A mobile charging robot has two lengthwise frame rails, but the posts of its body stand further out. This part carries one post from the rail.

Requirements, measured from the rail's outer face:
- The rail is welded steel tube with a side 40 mm high. The part's top must be level with the rail's, because a floor pan lies on both.
- It ends 84.5 mm out, flush with the post's outer face.
- The post is 25 × 25 mm, with its centre 72 mm out. At the corners of the frame it stands 7.5 mm off the part's centre line, and it must not overhang the part's side.
- Load: 1 kN down through the post, jolts included.
- Outdoor use, with road spray from below.
- 1,200 a year, the same part in all six places.

The load is small: 1 kN × 72 mm = 72 N·m at the rail. What sets the section is the fit. The offset post reaches 7.5 + 12.5 = 20 mm from the centre line, so the top must be 40 wide, and the rail's side is 40 high. A 40 × 40 mm square tube meets both, with its top level with the rail. At the corner posts the weld fills the gap over the tube's rounded edge.

With a 2 mm wall its section modulus is about 3,470 mm³, so the stress is 21 MPa, far below the yield of S235. Mild steel welds to the rail and post and is coated with the frame. But the outer end is open to the spray, and the paint does not reliably reach down the bore, so with paint alone the tube can rust from inside. After coating, the bore is therefore sprayed with cavity wax through that end, over its full 84.5 mm back to the rail. This is done before the body's side panels go on, because they cover the end.

Two square saw cuts, 84.5 mm apart, make the part. It has no holes and no hand, so one piece serves left, right, front and rear.

The part in build123d (millimetres):

```python
"""Outrigger. The tube runs outward along z, from the rail's outer face at z = 0."""

from functools import cache
from build123d import *

HALF = 300
SKIN_T = 1.5
SEAL_GAP = 4
RAIL_X = 190
TUBE = 40
TUBE_R = 4
WALL = 2
FRAME_X = HALF - SKIN_T - SEAL_GAP
OUTRIGGER_L = FRAME_X - RAIL_X - TUBE / 2


def square_tube(side, radius):
    with BuildSketch() as section:
        RectangleRounded(side, side, radius)
        RectangleRounded(side - 2 * WALL, side - 2 * WALL, radius - WALL, mode=Mode.SUBTRACT)
    return section.sketch


@cache
def make_outrigger():
    """After the frame is coated, the bore is sprayed with cavity wax through its open outer end."""
    with BuildPart() as outrigger:
        extrude(square_tube(TUBE, TUBE_R), amount=OUTRIGGER_L)
    return outrigger.part


result = make_outrigger()
```
